The owner switches a drone on with a thumb on the battery's curved tail cover. This part passes the push to a small switch inside.

Measured upward from the switch's tip, on its axis:
- The switch moves 0.25 mm and needs 1.6 N.
- The cover's collar begins at 3.5 mm. Its bore narrows upward from 12.7 to 12.4 mm, and a keyway 2.1 mm wide runs up its front side to 6.5 mm.
- The cover's skin would pass at about 14 mm, falling about 21 degrees toward the tail. Round the bore it is dished by 1.2 mm.

The part must match the skin, must not turn or fall out, and must never be held down by the cover. It is dropped onto the switch before the cover goes on. Outdoor use; 10,000 a year.

A sloping face looks right only one way round, so the button carries a 1.5 mm key for the collar's keyway. The face is cut to the cover's own surface. With the cover dished round it, the thumb finds it by touch.

A flange 14.6 mm across lies under the collar and keeps the button in. Its top is at 3.1 mm, which leaves 0.4 mm free below the collar, so the cover can't hold the switch down.

The body tapers from 12.2 to 11.9 mm, like the bore, with about 0.25 mm all round. Solid, it would sink as it cools. I therefore hollow it to a cup with a 1.5 mm face and sides of about 1.2 mm, and leave a stem in the middle to meet the switch.

A solid stem of 2.8 mm would grow to 3.1 mm at the face, twice the face's own thickness, and leave a sink mark just where the thumb lands. The stem is therefore a cross of two ribs, 2.8 mm wide and 0.8 mm thick at the face, about half the face's thickness. They taper to 2.6 mm wide and 0.6 mm thick at the switch.

It is moulded in PC-ABS and parted at the flange, so neither half of the mould needs a slide.

CAD program (CadQuery, mm):

```python
"""Power button. A keyed cup whose face follows the tail cover; its flange lies under the cover's collar.

Drawn in the drone's coordinates: z counts from the seam under its top covers, and +y is forward. The switch's tip is at (0, -98, 23.5).
"""

import math
import cadquery as cq

DRAFT = 0.8  # degrees, on bosses and walls
RIB_DRAFT = 0.5
WALL = 1.2  # covers
PLAN = [(0, 129), (17, 128), (29, 126.3), (41, 123), (48, 119), (53, 112), (56, 101), (57, 80), (57, 46), (56.5, 8),
        (55.5, -27), (54, -51), (52, -75), (49, -102), (46, -113), (41, -119), (29, -126), (17, -130.5), (0, -132.5)]
HALF_WIDTH, NOSE_Y, TAIL_Y = max(x for x, y in PLAN), PLAN[0][1], PLAN[-1][1]
DOME_H = 49
CROWN_Y = 10
DOME_FULL = {"up": 2.4, "side": 2.6, "nose": 3.6, "tail": 3}  # 2 is an ellipse, more is fuller
BUTTON_Y = -98
BUTTON_D = 12
BUTTON_COLLAR_Z = 27
BUTTON_FLANGE_Z = BUTTON_COLLAR_Z - 0.4  # free play, so that the cover never holds the switch down
SWITCH_H = 5
BUTTON_BOARD_Z = 17.5
BUTTON_BOARD_T = 1


def lean(height, draft=DRAFT):
    return abs(height) * math.tan(math.radians(draft))


def peg(d, root, tip, draft=DRAFT):
    """A boss or core pin on the button's axis that is d across at its tip and grows toward its root."""
    return (
        cq.Workplane("XZ", origin=(0, BUTTON_Y, 0))
        .polyline([(0, root), (d / 2 + lean(tip - root, draft), root), (d / 2, tip), (0, tip)])
        .close()
        .revolve(360, (0, 0, 0), (0, 1, 0))
    )


def rib(width, depth, root, tip):
    """A rib on the button's axis, width by depth at height root, drawn in by the draft on its way down to height tip."""
    return (
        cq.Workplane(cq.Plane(origin=(0, BUTTON_Y, root), xDir=(1, 0, 0), normal=(0, 0, -1)))
        .rect(width, depth)
        .extrude(root - tip, taper=RIB_DRAFT)
    )


def ring(z, side, nose, tail):
    """The body's outline at height z, drawn in by so much at the sides, the nose and the tail."""
    run = [0]
    for a, b in zip(PLAN, PLAN[1:]):
        run.append(run[-1] + math.dist(a, b))
    across = 1 - side / HALF_WIDTH
    along = {True: 1 - nose / (NOSE_Y - CROWN_Y), False: 1 - tail / (CROWN_Y - TAIL_Y)}
    halves = []
    for hand in (across, -across):
        points = [cq.Vector(hand * x, CROWN_Y + (y - CROWN_Y) * along[y > CROWN_Y], z) for x, y in PLAN]
        tangents = [cq.Vector(hand, 0, 0), cq.Vector(-hand, 0, 0)]
        halves.append(cq.Edge.makeSpline(points, tangents=tangents, parameters=run, scale=False))
    return cq.Wire.assembleEdges(halves)


def dome():
    """All that lies under the three top covers."""
    rings = [ring(0, 0, 0, 0)]
    reach = {"side": HALF_WIDTH, "nose": NOSE_Y - CROWN_Y, "tail": CROWN_Y - TAIL_Y}
    for angle in (7, 16, 26, 36, 46, 55, 63, 70, 76, 81, 84.5, 87, 88.5):
        rise = math.sin(math.radians(angle)) ** (2 / DOME_FULL["up"])
        drawn_in = [
            full * (1 - math.cos(math.radians(angle)) ** (2 / DOME_FULL[way]) * (1 - 0.03 * rise))
            for way, full in reach.items()
        ]
        rings.append(ring(DOME_H * rise, *drawn_in))
    return cq.Workplane(obj=cq.Solid.makeLoft(rings))


BUTTON_BOARD_TOP = BUTTON_BOARD_Z + BUTTON_BOARD_T
SWITCH_TOP = BUTTON_BOARD_TOP + SWITCH_H

body = dome()
flange_z = BUTTON_FLANGE_Z - WALL
hollow = peg(BUTTON_D - 2.6, flange_z, DOME_H - 8, RIB_DRAFT).intersect(body.translate((0, 0, -1.5)))

# a cross of ribs, 0.6 thick at the switch and 0.8 at the face, where a solid stem would leave a sink mark
grow = lean(DOME_H - 8 - SWITCH_TOP, RIB_DRAFT)
long_side, short_side = 2 * (1.3 + grow), 2 * (0.3 + grow)
stem = (
    rib(long_side, short_side, DOME_H - 8, SWITCH_TOP)
    .union(rib(short_side, long_side, DOME_H - 8, SWITCH_TOP))
    .intersect(body.translate((0, 0, -0.75)))  # it ends inside the face
)

flange = (
    cq.Workplane("XY", origin=(0, BUTTON_Y, flange_z))
    .circle((BUTTON_D + 2.6) / 2)
    .extrude(WALL)
)
key = cq.Workplane("XY", origin=(0, BUTTON_Y, BUTTON_FLANGE_Z)).box(
    1.5, BUTTON_D / 2 + 1.1, BUTTON_COLLAR_Z + 2.2 - BUTTON_FLANGE_Z, centered=(True, False, False)
)
button = (
    peg(BUTTON_D - 0.2, flange_z, DOME_H - 8)
    .union(flange)
    .union(key)
    .intersect(body)
    .cut(hollow)
    .union(stem)
)

result = button
```
